We're after the lower half of an engine cowl for a pusher drone, 24 a year. Datum: the fuselage's rear edge (y = 0, aft positive), centreline (x = 0, left positive) and ground.

The fuselage is 490 mm wide there, of 0.76 mm sheet, with its belly at z 310. It takes M5 screws from outside at y −13, z 380 and 490, both sides. The cowl ends at y 312, 388 mm wide. The upper half meets it at z 535 and has an 84.6 mm slot up to the hub. Its wall is 2 mm thick, with holes for M5 screws in the rear face at x ±125, z 543. Both halves must come off with the propeller on.

A 76 mm hub leaves at z 640. A 46 mm exhaust sleeve, cool outside, leaves at x 70, z 455. In a hard landing both drop 55 mm. The engine's fan needs 0.16 m³/s of air, on the ground too. Up to 50 mm below the belly is free for that.

Curved walls, a scoop, screw tabs and a lap in one piece would need a complicated mould, so I sinter it in PA12 with a 2 mm wall. The front rim is 12 mm deep and keeps the open edge in shape.

Four tabs reach inside the fuselage and hold M5 inserts. At the split, a lip stands 12 mm up inside the upper half, and two more inserts at the rear draw the halves together.

The hub opening is 124 mm across, but its centre sits 31 mm below the hub's, which leaves 55 mm underneath. The exhaust opening is 70 mm wide and 113 mm high for the same reason. An 84 mm tongue closes the upper half's slot below the hub.

The scoop is 400 mm wide and 47 mm deep. Its mouth is 396 × 45 mm, so 0.16 m³/s enters at about 9 m/s.

CAD program (CadQuery, mm):

```python
"""Lower cowl. Here y runs aft from the wing's leading edge, so the fuselage (the tub) ends at y = 740, the brief's y = 0; x runs to the left, z up from the ground."""

import math
import cadquery as cq

TUB_T = 0.76
WALL = 2
INSERT = {5: (6, 8), 6: (7, 10)}  # hole and length of the melt-in inserts
HALF, BELLY = 245, 310
SIDE = HALF - TUB_T
TUB_REAR = 740
COWL_REAR, COWL_SPLIT = 1052, 535  # split to fit the printer
COWL_TOP = [(TUB_REAR, 821), (865, 830, 450), (975, 790, 25), (COWL_REAR, 662, 40)]
COWL_CHIN = [(COWL_REAR, 440, 60), (900, BELLY, 150), (TUB_REAR, BELLY)]
COWL_PLAN = [(TUB_REAR, HALF, 194), (962, 216, 186), (COWL_REAR + 1, 194, 166)]  # y, half width below and at the top
COWL_SHOULDER = 690
COWL_WALL, COWL_RIM, COWL_LAP = WALL, (12, 4), 12
HUB_HOLE, HUB_SLOT = 124, 84  # the slot lets the cowl off with the propeller on
ENGINE_DROP = 55  # room under hub and tail pipe for the engine's nod in a hard landing
PIPE_SLEEVE, PIPE_SLOT = 46, 70  # the tail pipe's air-cooled sleeve, and the width of its opening
COWL_SCREWS, COWL_SCREW_Y, COWL_REAR_SCREWS = (380, 490, 570, 635), 727, (-125, 125)
SCOOP, EXHAUST = (400, 47, 870), (70, -185)
THRUST_Z = 640
HUB_D = 76


def inset(corners, depth):
    """A clockwise line of corners, moved in by depth; the radii follow."""
    points, out = [cq.Vector(*c[:2]) for c in corners], []
    for k, (corner, p) in enumerate(zip(corners, points)):
        before, after = (p - points[k - 1]).normalized(), (points[(k + 1) % len(points)] - p).normalized()
        q = p + (before + after).cross(cq.Vector(0, 0, 1)) * (depth / (1 + before.dot(after)))
        radius = corner[2] + math.copysign(1, before.cross(after).z) * depth if len(corner) > 2 else 0
        out.append((q.x, q.y, radius) if radius > 0.2 else (q.x, q.y))
    return out


def outline(work, corners):
    """The closed line through corners (x, y) or (x, y, radius); the first corner is sharp."""
    points = [cq.Vector(*c[:2]) for c in corners]
    work = work.moveTo(*corners[0][:2])
    for k, (corner, p) in enumerate(zip(corners[1:], points[1:]), 1):
        if len(corner) == 2:
            work = work.lineTo(*corner)
            continue
        a, b = (points[k - 1] - p).normalized(), (points[(k + 1) % len(points)] - p).normalized()
        half, radius = a.getAngle(b) / 2, corner[2]
        reach = radius / math.tan(half)
        start, middle, end = p + a * reach, p + (a + b).normalized() * (radius / math.sin(half) - radius), p + b * reach
        work = work.lineTo(start.x, start.y).threePointArc((middle.x, middle.y), (end.x, end.y))
    return work.close()


def both_sides(half):
    """A line of corners and its mirror image about x = 0."""
    return [*half, *((-c[0], *c[1:]) for c in half[::-1])]


def side_slab(corners, width):
    """Corners (y, z), extruded to a width centred on x = 0."""
    return outline(cq.Workplane("YZ", origin=(-width / 2, 0, 0)), corners).extrude(width)


def block(x0, x1, y0, y1, z0, z1):
    return cq.Workplane("XY").box(x1 - x0, y1 - y0, z1 - z0, centered=False).translate((x0, y0, z0))


def cowl_body(depth=0):
    side = [(TUB_REAR - 20, COWL_TOP[0][1] - 2), *COWL_TOP[1:], *COWL_CHIN[:-1], (TUB_REAR - 20, BELLY)]
    sections = [(y, both_sides([(upper, 850), (lower, COWL_SHOULDER, 200), (lower, BELLY - 10)])) for y, lower, upper in COWL_PLAN]
    wires = [outline(cq.Workplane("XZ", origin=(0, y, 0)), inset(section, depth)).val() for y, section in sections]
    body = cq.Workplane(obj=cq.Solid.makeLoft(wires, True))
    return body.intersect(side_slab(inset(side, depth), 2 * (HALF + 1)))


def cowl_room():
    """The cowl's inside, which leaves a stiffening rim at the front."""
    return (
        cowl_body(COWL_WALL)
        .intersect(block(-HALF, HALF, TUB_REAR + COWL_RIM[1], COWL_REAR, BELLY, 900))
        .union(cowl_body(COWL_RIM[0]))
    )


def lower_half():
    """What belongs to the lower cowl: all below the split, and a tongue up to the hub."""
    return block(-HALF - 1, HALF + 1, TUB_REAR + 0.2, COWL_REAR + 5, 0, COWL_SPLIT).union(
        block(-HUB_SLOT / 2, HUB_SLOT / 2, COWL_REAR - 10, COWL_REAR + 5, COWL_SPLIT - 1, THRUST_Z)
    )


def cowl_shell():
    """Each half hangs on four screws through the tub, and two more join them at the rear."""
    sink = ENGINE_DROP - (HUB_HOLE - HUB_D) / 2
    hub = cq.Workplane("XZ", origin=(0, COWL_REAR + 1, THRUST_Z - sink)).circle(HUB_HOLE / 2).extrude(41)
    shell = cowl_body().cut(cowl_room()).intersect(lower_half()).cut(hub)
    screws = [z for z in COWL_SCREWS if z <= COWL_SPLIT]
    tab = [(SIDE - 11, COWL_SCREW_Y - 9), (SIDE - 0.2, COWL_SCREW_Y - 9), (SIDE - 0.2, TUB_REAR), (SIDE - 4.2, TUB_REAR + 30), (SIDE - 11, TUB_REAR + 10)]
    for z in screws:
        left = cq.Workplane("XY", origin=(0, 0, z - 10)).polyline(tab).close().extrude(20)
        shell = shell.union(left).union(left.mirror("YZ"))
    holes = (
        cq.Workplane("YZ", origin=(-HALF, 0, 0))
        .pushPoints([(COWL_SCREW_Y, z) for z in screws])
        .circle(INSERT[5][0] / 2)
        .extrude(2 * HALF)
    )
    return shell.cut(holes)


(width, deep, rear), lap = SCOOP, COWL_REAR - COWL_WALL - 0.2
x, z, r = EXHAUST[0], THRUST_Z + EXHAUST[1], PIPE_SLOT / 2

# the lap for the upper half
lap_strip = (
    cowl_body(1)
    .intersect(block(-HALF, HALF, TUB_REAR + 10, COWL_REAR, COWL_SPLIT - 6, COWL_SPLIT - 1))
    .union(
        cowl_body(COWL_WALL + 0.2).intersect(
            block(-HALF, HALF, TUB_REAR + 10, COWL_REAR, COWL_SPLIT - 5, COWL_SPLIT + COWL_LAP)
        )
    )
    .cut(cowl_body(2 * COWL_WALL))
)

rear_screws = cq.Workplane("XZ", origin=(0, lap, COWL_SPLIT + 8)).pushPoints([(sx, 0) for sx in COWL_REAR_SCREWS])
bosses = rear_screws.circle(14 / 2).extrude(10)
rear_screws = cq.Workplane("XZ", origin=(0, lap, COWL_SPLIT + 8)).pushPoints([(sx, 0) for sx in COWL_REAR_SCREWS])
boss_holes = rear_screws.circle(INSERT[5][0] / 2).extrude(10)

scoop = side_slab(
    [(TUB_REAR + 5, BELLY + 1), (rear - 28, BELLY + 1), (rear - 80, BELLY - deep, 60), (TUB_REAR + 5, BELLY - deep)],
    width,
)
scoop_room = side_slab(
    [(TUB_REAR + 4.5, BELLY + 4), (rear - 28, BELLY + 4), (rear - 80.5, BELLY - deep + WALL, 58), (TUB_REAR + 4.5, BELLY - deep + WALL)],
    width - 2 * WALL,
)

# round the tail pipe's air-cooled sleeve
pipe_low, pipe_high = z - PIPE_SLEEVE / 2 - ENGINE_DROP, z + r
pipe_slot = (
    cq.Workplane("XZ", origin=(x, COWL_REAR + 1, (pipe_low + pipe_high) / 2))
    .slot2D(pipe_high - pipe_low, PIPE_SLOT, 90)
    .extrude(COWL_REAR + 1 - 960)
)

result = (
    cowl_shell()
    .union(lap_strip)
    .union(bosses)
    .cut(boss_holes)
    .union(scoop)
    .cut(scoop_room)
    .cut(pipe_slot)
)
```
